In each of a robot's two arm joints, twelve cables and air tubes of 3 to 6 mm loop round a turning steel stem, 32 mm across. At either end of travel they wind half a turn on it. This part turns with the stem and must keep a 4 mm cable from bending tighter than 7.5 diameters.

From the stem's axis, the lines arrive through a curved slot at 17 to 31 mm radius, with the middles of its round ends 38° to each side of one direction, so that it reaches 55°; that side must stay open. Opposite it the stem has an M4 thread, 8 deep. The nearest wall is at 45 mm radius. It has a window where the lines leave, which stands behind the thread at either end of travel. About 36.5 mm of stem height is free, with the thread 18.5 above its lower end. At one joint a 3 mm breather hole opens 14 mm above the thread and must not be shut. The lines are greased. 3,000 a year.

A radius of 7.5 x 4 = 30 mm at the cable's middle asks for a drum of 56 mm. Centred on the stem it would block the slot, so I shift it 12 mm to the other side and cut it to a crescent. Its back then stands 40 mm from the stem's axis, inside the 45 mm wall. The 5 mm between them would not pass a 6 mm tube, but when the lines are wound on, the wall's window lies there.

Acetal slides well against cable jackets and turns cleanly from rod. The outside is turned, and the stem's seat is milled afterwards. The horns end flat, 21.5 mm from the drum's axis, which leaves the slot free. At 36 mm the reel fills nearly all the height, and the rims at its two ends are broken by 1.5 mm so that they do not cut the lines. The lines can also rub on the long outer edges of the horns and on the mouth of the screw's seat, and would wear on both if they were left sharp. So the horns' edges are rounded to a radius of 1 mm, and a 90° countersink breaks the mouth. It goes 0.9 mm deep because the back is round: that leaves a break of 0.5 mm at the mouth's two sides, where the lines cross it, and a depth of 0.5 mm would leave only 0.2 mm there.

One M4 screw enters through the thick back. Its seat is 10 mm deep, so the head lies 6 mm below the surface that the cables touch. A groove 1.5 mm deep runs the full length of the seat, over the breather hole, and lets the air out at the ends.

The model, in CadQuery:

```python
"""Harness reel. A crescent that turns with the stem and keeps the harness off it; built about its own axis."""

import cadquery as cq

CLEAR = {3: 3.4, 4: 4.5, 5: 5.5, 6: 6.6, 8: 9.0}

STEM_D = 32
REEL_D, REEL_L, REEL_EDGE, REEL_HORN, REEL_SINK = 56, 36, 1.5, 21.5, 10  # a cable of 4 winds on it at 7.5 diameters' radius
REEL_OFF, REEL_GROOVE = (REEL_D - STEM_D) / 2, (18, 1.5)  # off the stem, away from the slot; diameter and depth of the groove over the vent
REEL_ROUND, REEL_MOUTH = 1, 0.9  # radius of the horns' outer edges; depth of the countersink in the screw seat's mouth, 0.5 where the lines cross it
HEAD_D = 8


def reel_seat():
    """The stem's seat, open toward the slot, where it cuts the reel's horns short."""
    d, deep = REEL_GROOVE
    plan = cq.Workplane("XY")
    seat = (
        plan.center((REEL_OFF + REEL_HORN) / 2, 0)
        .slot2D(REEL_HORN - REEL_OFF + STEM_D, STEM_D)
        .extrude(REEL_L / 2, both=True)
    )
    groove = (
        cq.Workplane("XY")
        .center(REEL_OFF + (d - STEM_D) / 2 - deep, 0)
        .circle(d / 2)
        .extrude(REEL_L / 2, both=True)
    )
    horns = cq.Workplane("XY").box(d, REEL_D, REEL_L).translate((REEL_HORN + d / 2, 0, 0))
    return seat.union(groove).union(horns)


reel = (
    cq.Workplane("XY")
    .circle(REEL_D / 2)
    .extrude(REEL_L / 2, both=True)
    .faces("|Z")
    .edges()
    .chamfer(REEL_EDGE)
    .cut(reel_seat())
)
reel = reel.edges("|Z").filter(lambda e: abs(e.Center().y) > STEM_D / 2 + 1).fillet(REEL_ROUND)

back = cq.Workplane("YZ", origin=(-REEL_D / 2, 0, 0))
screw = back.circle(CLEAR[4] / 2).extrude(REEL_D - STEM_D)
screw_head = back.workplane().circle(HEAD_D / 2).extrude(REEL_SINK, combine=False)
reel = reel.cut(screw).cut(screw_head)

# A countersink of 90 degrees, from 1 outside the reel's back, breaks the mouth of the screw's seat
sink = HEAD_D / 2 + REEL_MOUTH + 1
mouth = cq.Solid.makeCone(sink, 0, sink, cq.Vector(-REEL_D / 2 - 1, 0, 0), cq.Vector(1, 0, 0))

result = reel.cut(cq.Workplane(obj=mouth))
```
